- Holds two flat octagonal frames of a robot's body apart, across an open gap through which range sensors look out.
- The frames' facing surfaces are 64.9 mm apart. Depth counts inwards from their common outer edge.
- Each frame is 3 mm thick and 23 mm deep, and has a 4.2 mm rivet hole at a depth of 13 mm. Centred 7.25 mm to one side of that hole is a notch in the edge, 4.1 mm wide and 1.8 mm deep.
- A sensor bracket begins 28 mm to one side of the hole.
- When people lift the robot by its upper frame, the post is pulled with 19 N.
- It's in plain sight and within reach of fingers.
- 40 a year.

One rivet hole at each end asks for feet, so I fold a strip of 1.52 mm 5052 into a C: an upright web flush with the frames' edge, and two feet that reach 22 mm in. The strip is 18 mm wide, which leaves the sensors their view.

A single rivet lets a post twist. Beside each foot the web therefore runs on as a tab, 3.5 mm wide and 2.5 mm long, into the frame's notch. The sheet is cut away round the tab, 5.5 mm wide and 7 mm deep, so that the foot can be folded while the tab stays straight.

This relief leaves 12.5 mm of foot at the bend, the weakest place. The pull acts 12.2 mm from the web's middle: 19 x 12.2/(12.5 x 1.52²/6) = 48 MPa, about a quarter of the alloy's yield stress, so a post that takes twice its share in an uneven lift still holds.

The blank is cut by laser. Tumbling takes off the sharp edges, and anodising keeps the visible metal bright.

The model, in CadQuery:

```python
"""Gap post."""

import cadquery as cq

SHEET = 1.52
PLATE = 3.04
RIVET_HOLE = 4.2
LOWER_Z = 136
UPPER_Z = 359
SEAM_POST_L = 152
GAP_POST_W = 18
GAP_POST_FOOT = 22
GAP_TAB_W, GAP_TAB_L, GAP_TAB_RELIEF = 3.5, 2.5, (5.5, 7, 5)  # a tab beside each foot clocks the post in a notch of the ring
RIVET_INSET = 13
GAP_Z = LOWER_Z + SEAM_POST_L / 2 + PLATE
GAP_H = UPPER_Z - SEAM_POST_L / 2 - PLATE - GAP_Z
GAP_TAB_X = (GAP_POST_W - GAP_TAB_W) / 2


# A strip that is bent to an inside radius of one thickness
inside = (
    cq.Workplane("XY", origin=(0, SHEET, SHEET))
    .box(GAP_POST_W, GAP_POST_FOOT - SHEET, GAP_H - 2 * SHEET, centered=(True, False, False))
    .edges("|X and <Y")
    .fillet(SHEET)
)
post = (
    cq.Workplane("XY")
    .box(GAP_POST_W, GAP_POST_FOOT, GAP_H, centered=(True, False, False))
    .edges("|X and <Y")
    .fillet(2 * SHEET)
    .cut(inside)
)

relief_x, relief_y, relief_z = (2 * size for size in GAP_TAB_RELIEF)
reliefs = (
    cq.Workplane("XZ")
    .pushPoints([(GAP_POST_W / 2, z) for z in (0, GAP_H)])
    .box(relief_x, relief_z, relief_y)
)
tabs = cq.Workplane("XY", origin=(GAP_TAB_X, SHEET / 2, GAP_H / 2)).box(GAP_TAB_W, SHEET, GAP_H + 2 * GAP_TAB_L)
rivet_holes = cq.Workplane("XY").center(0, RIVET_INSET).circle(RIVET_HOLE / 2).extrude(GAP_H)

result = post.cut(reliefs).union(tabs).cut(rivet_holes)
```
